This housing joins a robot's elbow joint (J3) to its forearm and carries four motors. Datum: J3 axis along y, x forward, z up; mm.

- J3 reducer: face y = 50, pilot 244, eighteen M12 on a 272 circle, in six threes 15 degrees apart.
- J3 motor: face y = -40, pilot 114.3, four M12 on 200.
- Wrist motors: faces x = 122, shafts forward, at (y, z) = (-102, 158), (-102, 292), (32, 252); pilot 110, four M8 on 145.
- Forearm: face x = 265, centred on z = 225; spigot 162, ten M10 on 186.
- Inside, in grease: 152 wheels on the forearm's line, meshing with 100 pinions on the first two motors, and a 46 wheel with a 46 pinion on the third. The J3 reducer's three gears sweep a 227 circle at y = 19 to 33.
- Valve and socket: face y = -108, x = 242; M6 at z = 262, 302 and 148, 208.
- Harness clamp: underside z = -6, y = -80; M6 at x = 158, 210.
- J3 torque 3,330 N m, peak 9,300. Low mass. IP54. 1,500 a year.

Two closed grease rooms, motor faces on several sides and low mass call for a cored casting. Aluminium A356, sand cast, weighs little more than a third of the same shape in iron, and 1,500 a year pays for the pattern.

The J3 load enters at a ring of 156 mm radius and 50 mm depth, and leaves at the round nose for the forearm. A web and a ramped gusset tie the two together, with 14 mm fillets; the chin below runs into the gear case with 16 mm. I expect under 50 MPa in tension at rated torque, to be confirmed with strain gauges. The peak torque brings 2.8 times as much, up to 140 MPa. A356 yields at about 85 MPa as cast, so the castings must be heat treated to T6, which yields at about 165. That covers a single peak, but not fatigue: the peak comes back with every hard start and stop, and over a long life sand-cast A356-T6 bears only about 60 MPa. At 140 the housing as drawn would crack in time. Web and gusset must be thickened and their fillets enlarged until the gauges, read at peak torque too, show less than 60 MPa there. Where web and gusset meet, a core removes the lump of metal.

One core forms the chamber for the wheels and the three wrist pinions, a second the J3 gear chamber, a third hollows the chin.

Aluminium threads need length: the M12 threads for the reducer run 29 mm deep and the M10 ones 23 mm. An O-ring groove in the nose face seals the forearm joint.

The model, in FreeCAD:

```python
"""Elbow housing."""

import math
import FreeCAD as App
import Part
from FreeCAD import Vector


class Holes:
    """Like holes. Each place is a mouth, with z out of the metal. With a thread length, d is the thread."""

    def __init__(self, places, d, depth, thread=0, point=140):
        self.places, self.d, self.depth, self.thread = places, d, depth, thread
        self.point = point  # the drill's


class Bore:
    """A stepped bore with a lead-in: (diameter, depth) from the mouth."""

    def __init__(self, place, steps):
        self.place, self.steps = place, steps


class Land:
    """A machined face: round (diameter,) or oblong (length, width), cleared to a height."""

    def __init__(self, place, size, height=12, corner=10):
        self.place, self.size, self.height, self.corner = place, size, height, corner


class Motor:
    """AC servo motor. z = 0 is the flange face, the shaft points to +z."""

    def __init__(self, pilot, pcd, shoulder):
        self.pilot, self.pcd, self.shoulder = pilot, pcd, shoulder


class Reducer:
    """Cycloidal reducer. z = 0 is the input-side face of the case flange, the output lies toward +z."""

    def __init__(self, pcd, angles, pilot, pilot_h):
        self.pcd, self.angles, self.pilot, self.pilot_h = pcd, angles, pilot, pilot_h


class Gear:
    """Spur gear. z = 0 is the end of the hub, the teeth lie at the other end."""

    def __init__(self, module, teeth, width, length):
        self.module, self.teeth, self.width, self.length = module, teeth, width, length


def evenly(count, start=0):
    return tuple(start + 360 * k / count for k in range(count))


def grouped(groups, each, step, start=0):
    return tuple(a + step * (k - (each - 1) / 2) for a in evenly(groups, start) for k in range(each))


def shift(x, y, z):
    return App.Placement(Vector(x, y, z), App.Rotation())


def turn(x, y, z):
    rotation = App.Rotation(Vector(1, 0, 0), x) * App.Rotation(Vector(0, 1, 0), y) * App.Rotation(Vector(0, 0, 1), z)
    return App.Placement(Vector(0, 0, 0), rotation)


def ring(place, pcd, angles):
    return [place * turn(0, 0, a) * shift(pcd / 2, 0, 0) for a in angles]


def facing(way, x=0, y=0, z=0):
    """A place whose z points that way."""
    turns = {"+X": (0, 90, 90), "-X": (0, -90, 90), "+Y": (-90, 0, 0), "-Y": (90, 0, 0), "+Z": (0, 0, 0), "-Z": (180, 0, 0)}
    return shift(x, y, z) * turn(*turns[way])


def pair(place, span):
    return [place * shift(0, s * span / 2, 0) for s in (-1, 1)]


def oblong(length, width, radius):
    return [(a * length / 2, b * width / 2, radius) for a, b in ((1, 1), (-1, 1), (-1, -1), (1, -1))]


J4_ABOVE = 225
STOCK, DRAFT, LEAD = 2.5, 1.5, 0.6  # machining stock, draft in degrees, lead-in chamfer
TAP_DRILL = {4: 3.3, 5: 4.2, 6: 5, 8: 6.8, 10: 8.5, 12: 10.2, 16: 14, 20: 17.5, 25: 23.5}
CORD, GROOVE_W, GROOVE_H = 2, 2.8, 1.55  # O-ring cord and its face groove
TOOLING_D = 9  # the castings are held for machining by holes of this size
LARGE = Motor(pilot=114.3, pcd=200, shoulder=10)
SMALL = Motor(pilot=110, pcd=145, shoulder=6)
MOTOR_BOLTS = evenly(4, 45)
RV3 = Reducer(pcd=272, angles=grouped(6, 3, 15, 0), pilot=244, pilot_h=8)
GEARS = {
    "J4 pinion": Gear(2, 48, 14, 69),
    "J5 pinion": Gear(2, 48, 14, 52),
    "J6 pinion": Gear(2, 21, 11, 28),
    "J4 wheel": Gear(2, 74, 14, 76),
    "J6 wheel": Gear(2, 21, 14, 27),
}
CLAMP_SPAN = 52
RING_W = 50
MOTOR_Y = -40
MOTOR_WALL = 20
CHAMBER_Y = 14
OUTLET_BACK = 22
J3_RING_R, CASE_BACK, CASE_FRONT, NOSE_END, NOSE_R, NOSE_BORE, NOSE_PCD, NOSE_O_RING = 156, 122, 214, 265, 104, 162, 186, 167
WRIST_CENTRES, WRIST_MOTOR_RISE = (GEARS["J4 pinion"].teeth + GEARS["J4 wheel"].teeth) * GEARS["J4 wheel"].module / 2, 67
WRIST_MOTOR_Y = -math.sqrt(WRIST_CENTRES**2 - WRIST_MOTOR_RISE**2)
J6_CENTRES, J6_MOTOR_RISE = GEARS["J6 wheel"].teeth * GEARS["J6 wheel"].module, 27
AT_WRIST_MOTORS = {"J4": facing("-X", CASE_BACK, WRIST_MOTOR_Y, J4_ABOVE - WRIST_MOTOR_RISE), "J5": facing("-X", CASE_BACK, WRIST_MOTOR_Y, J4_ABOVE + WRIST_MOTOR_RISE),
                   "J6": facing("-X", CASE_BACK, math.sqrt(J6_CENTRES**2 - J6_MOTOR_RISE**2), J4_ABOVE + J6_MOTOR_RISE)}
AT_J3_MOTOR, AT_RV3, AT_NOSE = facing("-Y", y=MOTOR_Y), facing("+Y", y=RING_W), facing("+X", NOSE_END, 0, J4_ABOVE)
GEAR_CASE, CASE_NEAR, CASE_SHOULDER = [(115, 88, 8), (CASE_FRONT + 4, 88, 12), (CASE_FRONT + 4, 250, 60), (198, 366, 22), (115, 366, 8)], -168, 14
CASE_TOP = [(x, max(z, 200), r) for x, z, r in GEAR_CASE]
FAR_LOBE, CASE_FAR = [(115, 136, 8), (CASE_FRONT + 4, 136, 20), (CASE_FRONT + 4, 250, 60), (205, 324, 20), (115, 324, 8)], 100
CHIN, CHIN_NEAR = [(150, 130, 8), (150, 104, 8), (96, 85, 12), (96, 22, 20), (140, -12, 12), (226, -12, 12), (260, 130, 12)], -126
CHIN_FOOT = [(104, 60, 8), (104, 17, 8), (141, -11, 12), (152, -11, 8), (200, 60, 8)]  # it carries the fillet between chin and ring
CHIN_ROOM = [(164, 100, 10), (164, 14, 10), (218, 14, 10), (238, 100, 10)]
CHIN_ROOM_BACK, CHIN_UNDER = [(110, 73, 8), (110, 26, 8), (190, 22, 8), (190, 92, 8), (142, 92, 8), (138, 73, 8)], -6
ELBOW_WEB, WEB_FAR = [(20, 60, 12), (10, 150, 12), (250, 174, 12), (260, 130, 12), (226, -12, 12), (163, -12, 24), (112, -90, 12)], 46
GUSSET, GUSSET_NEAR, GUSSET_RAMP = [(10, 150, 12), (200, 169, 12), (200, 62, 12), (10, 62, 12)], -20, facing("+Y", 42) * turn(0, 22, 0)
WEB_FILLET, CHIN_FILLET = 14, 16
WEB_ROOM, WEB_ROOM_Y = [(190, 66, 10), (150, 66, 12), (128, 98, 20), (100, 120, 8), (118, 132, 10), (152, 122, 20), (190, 92, 10)], (5, -6, 17)  # it cores out the junction of web and gusset
BRIDGE, BRIDGE_HOLLOW, AT_BRIDGE = [(66, 28, 6), (108, 28, 6), (108, 82, 6), (66, 82, 6)], 12, shift(90, -37, 0)  # a round-bottomed fill between chin and motor seat
SIDE_PAD, SIDE_PAD_Y = [(200, 116, 8), (262, 116, 8), (262, 316, 10), (200, 316, 8)], -108
VALVE_AT, TOOL_SOCKET_AT = facing("-Y", 242, SIDE_PAD_Y, 282), facing("-Y", 242, SIDE_PAD_Y, 178)
VALVE_SPAN, TOOL_SOCKET_SPAN = 40, 60
ELBOW_CLAMP = facing("-Z", 184, -80, CHIN_UNDER) * turn(0, 0, 90)
CASE_HELD = [facing("-X", CASE_BACK - 7, y, z) for y, z in ((-8, 344), (84, 152))]
ELBOW_CUTS = {
    "ring face": Land(AT_RV3, (2 * J3_RING_R + 6,)),
    "J3 pilot": Bore(AT_RV3, [(RV3.pilot, RV3.pilot_h + 1)]),
    "J3 case screws": Holes(ring(AT_RV3, RV3.pcd, RV3.angles), 12, RING_W + 1, 29),
    "J3 motor seat": Land(AT_J3_MOTOR, (178, 178), 6),
    "J3 motor pilot": Bore(AT_J3_MOTOR, [(LARGE.pilot, MOTOR_WALL)]),
    "J3 motor screws": Holes(ring(AT_J3_MOTOR, LARGE.pcd, MOTOR_BOLTS), 12, 23, 20),
    "side pad": Land(facing("-Y", 248, SIDE_PAD_Y, 231), (54, 194), 6),
    "side pad screws": Holes(pair(VALVE_AT, VALVE_SPAN) + pair(TOOL_SOCKET_AT, TOOL_SOCKET_SPAN), 6, 16, 12),
    "twin motor face": Land(facing("-X", CASE_BACK, WRIST_MOTOR_Y - 12, J4_ABOVE + 13), (156, 292), 9, 24),
    "J6 motor face": Land(AT_WRIST_MOTORS["J6"], (180, 132), 9),
    **{f"{axis} motor pilot": Bore(at, [(SMALL.pilot, 8)]) for axis, at in AT_WRIST_MOTORS.items()},
    "wrist motor screws": Holes([p for at in AT_WRIST_MOTORS.values() for p in ring(at, SMALL.pcd, MOTOR_BOLTS)], 8, 17, 15),
    "nose face": Land(AT_NOSE, (230,)),
    "nose pilot": Bore(AT_NOSE, [(NOSE_BORE, 8)]),
    "nose screws": Holes(ring(AT_NOSE, NOSE_PCD, evenly(10)), 10, 27, 23),
    "chin face": Land(facing("-Z", 184, -84, CHIN_UNDER), (100, 100), 10),
    "clamp screws": Holes(pair(ELBOW_CLAMP, CLAMP_SPAN), 6, 16, 12),
    "grease ports": Holes([facing("-Y", 176, CASE_NEAR, z) for z in (156, 310)], 10, 26, 10),
    "equipment holes": Holes([facing("-Y", 153, CASE_NEAR, 231 + z) for z in (-42, 0, 42)], 6, 13, 10),
    "J3 grease outlet": Holes([AT_RV3 * turn(0, 0, 150) * facing("+X", J3_RING_R - 1.5, 0, -OUTLET_BACK)], 10, 40, 12),
    "tooling holes": Holes([facing("-Y", 170, CHIN_NEAR, 54)], TOOLING_D, 16),
    "chin hole": Holes([facing("-Y", 134, CHIN_NEAR, 22)], 8, 11, 8),
    "case holes": Holes(CASE_HELD, TOOLING_D, CASE_FRONT - CASE_BACK + 14),
}
J6_PLANE = CASE_BACK + SMALL.shoulder + GEARS["J6 pinion"].length - GEARS["J6 pinion"].width


def sides(corners, k):
    """The directions from a corner to its neighbours, and half the angle between them."""
    back = (corners[k - 1] - corners[k]).normalize()
    on = (corners[(k + 1) % len(corners)] - corners[k]).normalize()
    return back, on, math.acos(back.dot(on)) / 2


def outline(points, z=0):
    """A closed wire through corners (u, v) or (u, v, radius), at a height z."""
    corners, stretches = [Vector(p[0], p[1], z) for p in points], []
    for k, p in enumerate(points):
        here = corners[k]
        if len(p) < 3:
            stretches.append((here, None, here))
            continue
        back, on, half = sides(corners, k)
        leg = p[2] / math.tan(half)
        stretches.append((here + back * leg, here + (back + on).normalize() * (p[2] / math.sin(half) - p[2]), here + on * leg))
    edges = []
    for (start, middle, end), (following, _, _) in zip(stretches, stretches[1:] + stretches[:1]):
        if middle is not None:
            edges.append(Part.Arc(start, middle, end).toShape())
        edges.append(Part.LineSegment(end, following).toShape())
    return Part.Wire(edges)


def inset(points, distance):
    """The corners (u, v, radius) of an outline moved inward."""
    winding = sum(a[0] * b[1] - b[0] * a[1] for a, b in zip(points, points[1:] + points[:1]))
    corners, moved = [Vector(p[0], p[1], 0) for p in points], []
    for k, p in enumerate(points):
        back, on, half = sides(corners, k)
        inward = distance if on.cross(back).z * winding > 0 else -distance  # a hollow corner grows
        corner = corners[k] + (back + on).normalize() * (inward / math.sin(half))
        moved.append((corner.x, corner.y, p[2] - inward))
    return moved


def turned(profile, place=App.Placement()):
    """A solid of revolution about the z of place, from (radius, z) corners."""
    face = Part.Face(outline(profile)).rotated(Vector(0, 0, 0), Vector(1, 0, 0), 90)
    return face.revolve(Vector(0, 0, 0), Vector(0, 0, 1), 360).transformed(place.toMatrix())


def rod(d, start, end, place=App.Placement()):
    return Part.makeCylinder(d / 2, end - start, Vector(0, 0, start)).transformed(place.toMatrix())


def tube(od, bore, start, end, place=App.Placement()):
    return turned([(bore / 2, start), (od / 2, start), (od / 2, end), (bore / 2, end)], place)


def prism(points, start, end, place=App.Placement()):
    return Part.Face(outline(points, start)).extrude(Vector(0, 0, end - start)).transformed(place.toMatrix())


def drafted(points, height, edge=0):
    """An outline drawn up from z = 0 with draft, its top edge rounded."""
    top = inset(points, height * math.tan(math.radians(DRAFT)))
    solid = Part.makeLoft([outline(points), outline(top, height)], True, True)
    return solid.makeFillet(edge, [e for e in solid.Edges if e.CenterOfMass.z > height - 0.01]) if edge else solid


def pad(points, start, end, edge=0):
    """An outline in x and z, drawn with draft from y = start to y = end."""
    way = 1 if end < start else -1
    solid = drafted([(x, way * z, r) for x, z, r in points], abs(end - start), edge)
    return solid.transformed(facing("-Y" if way > 0 else "+Y", y=start).toMatrix())


def boss(radius, height, place, draft):
    return turned([(0, 0), (radius, 0), (radius - height * math.tan(math.radians(draft)), height), (0, height)], place)


def midpoint(edge):
    return edge.valueAt(edge.getParameterByLength(edge.Length / 2))


def new_edges(whole, *parts):
    """The edges of a fused shape that lie on no edge of its parts."""
    old = Part.makeCompound([e for part in parts for e in part.Edges if not e.Degenerated])
    return [e for e in whole.Edges if not e.Degenerated and Part.Vertex(midpoint(e)).distToShape(old)[0] > 0.001]


def blend(casting, radius, solid):
    """Adds a solid to a casting, with a fillet where they meet."""
    whole = casting.fuse(solid).removeSplitter()
    return whole.makeFillet(radius, new_edges(whole, casting, solid))


def hole_profile(holes):
    r = (TAP_DRILL[holes.d] if holes.thread else holes.d) / 2
    mouth = [(holes.d / 2, 1), (holes.d / 2, -holes.thread), (r, -holes.thread)] if holes.thread else [(r, 1)]
    return [(0, 1), *mouth, (r, -holes.depth), (0, -holes.depth - r / math.tan(math.radians(holes.point / 2)))]


def machine(part, cuts):
    """Takes a piece's faces, bores and holes off the part."""
    cutters = []
    for cut in cuts.values():
        if isinstance(cut, Land):
            part = part.cut(rod(cut.size[0], 0, cut.height, cut.place) if len(cut.size) == 1 else prism(oblong(*cut.size, cut.corner), 0, cut.height, cut.place))
        elif isinstance(cut, Bore):
            r, tops = cut.steps[0][0] / 2, [LEAD] + [depth for _, depth in cut.steps]
            walls = [(d / 2, -z) for (d, depth), top in zip(cut.steps, tops) for z in (top, depth)]
            cutters.append(turned([(0, 0.5), (r + LEAD + 0.5, 0.5), *walls, (0, -tops[-1])], cut.place))
        else:
            drill = turned(hole_profile(cut))
            cutters += [drill.transformed(place.toMatrix()) for place in cut.places]
    return part.cut(cutters)


def face_groove(bore, z, place):
    """The groove for an O-ring of that bore in a face at z."""
    return tube(bore + CORD + GROOVE_W, bore + CORD - GROOVE_W, z - GROOVE_H, z + GROOVE_H, place)


def crank_room(rv, place):
    """The grease chamber from a motor's seat to its reducer's face. The reducer's three spur gears run in it."""
    r, neck = rv.pilot / 2 - STOCK, LARGE.pilot / 2 - STOCK
    return turned([(0, MOTOR_Y - STOCK), (neck, MOTOR_Y - STOCK), (neck, -22, 5), (78, -20, 8), (r, CHAMBER_Y, 8), (r, RING_W + STOCK), (0, RING_W + STOCK)], place)


def elbow_skin():
    far = pad(FAR_LOBE, 0, CASE_FAR, 4)
    far = blend(far, WEB_FILLET, pad(ELBOW_WEB, 0, WEB_FAR, 8))
    far = blend(far, 6, boss(J3_RING_R, RING_W + STOCK, facing("+Y"), draft=3))
    far = blend(far, 7, pad(CHIN_FOOT, 4, -34))
    nose = turned([(0, 190), (NOSE_R - 14, 190), (NOSE_R, 204, 8), (NOSE_R, NOSE_END + STOCK), (0, NOSE_END + STOCK)], facing("+X", z=J4_ABOVE))
    whole = far.fuse(nose).removeSplitter()
    far = whole.makeFillet(6, [e for e in new_edges(whole, far, nose) if midpoint(e).z < J4_ABOVE - 75 and midpoint(e).y > 1])

    above_ramp = Part.makeBox(600, 600, 300, Vector(-300, -300, 0)).transformed(GUSSET_RAMP.toMatrix())
    gusset = pad(GUSSET, 0, GUSSET_NEAR, 8).common(above_ramp)

    near = pad(GEAR_CASE, 0, CASE_NEAR, 3)
    near = blend(near, CHIN_FILLET, pad(CHIN, 0, CHIN_NEAR, 4))
    near = blend(near, WEB_FILLET, gusset)

    seat = boss(122, 32, facing("-Y", y=4) * turn(0, 0, 180), draft=52)
    seat = blend(seat, 4, pad(oblong(168, 168, 14), 0, MOTOR_Y - STOCK, 2))
    seat = seat.fuse(pad(BRIDGE, 4, AT_BRIDGE.Base.y)).removeSplitter()
    seat = seat.cut(rod(BRIDGE_HOLLOW, 0, 100, AT_BRIDGE))

    skin = far
    for part in (near, seat, pad(CASE_TOP, 0, CASE_SHOULDER, 6), pad(SIDE_PAD, 0, SIDE_PAD_Y - STOCK, 2)):
        skin = skin.fuse(part).removeSplitter()
    return skin


def elbow_rooms():
    """The wrist gears' chamber, the J3 chamber and the pocket in the chin."""
    r = NOSE_BORE / 2 - STOCK
    room = turned([(0, J6_PLANE - 6), (14, J6_PLANE - 6), (26, J6_PLANE - 2), (26, J6_PLANE + 3), (r, J6_PLANE + 3), (r, NOSE_END + STOCK), (0, NOSE_END + STOCK)], facing("+X", z=J4_ABOVE))
    for axis, at in AT_WRIST_MOTORS.items():
        r, deep = SMALL.pilot / 2 - STOCK, SMALL.shoulder + GEARS[f"{axis} pinion"].length
        room = room.fuse(turned([(0, 8), (r, 8), (r, -deep - 4, 3), (20, -deep - 5, 3), (14, -deep - 12, 3), (0, -deep - 12)], at))
    chin = pad(CHIN_ROOM, WEB_FAR, CHIN_NEAR + 12, 5)
    chin = chin.fuse([pad(CHIN_ROOM_BACK, -28, CHIN_NEAR + 14, 5), pad(CHIN_ROOM_BACK, -28, -18, 7)])
    chin = chin.fuse([pad(WEB_ROOM, WEB_ROOM_Y[0], y, 7) for y in WEB_ROOM_Y[1:]])
    return [room, crank_room(RV3, facing("+Y")), chin]


elbow = elbow_skin().cut(elbow_rooms())
elbow = machine(elbow, ELBOW_CUTS)
elbow = elbow.cut(face_groove(NOSE_O_RING, 0, AT_NOSE))

result = elbow.removeSplitter()
Part.show(result)
```
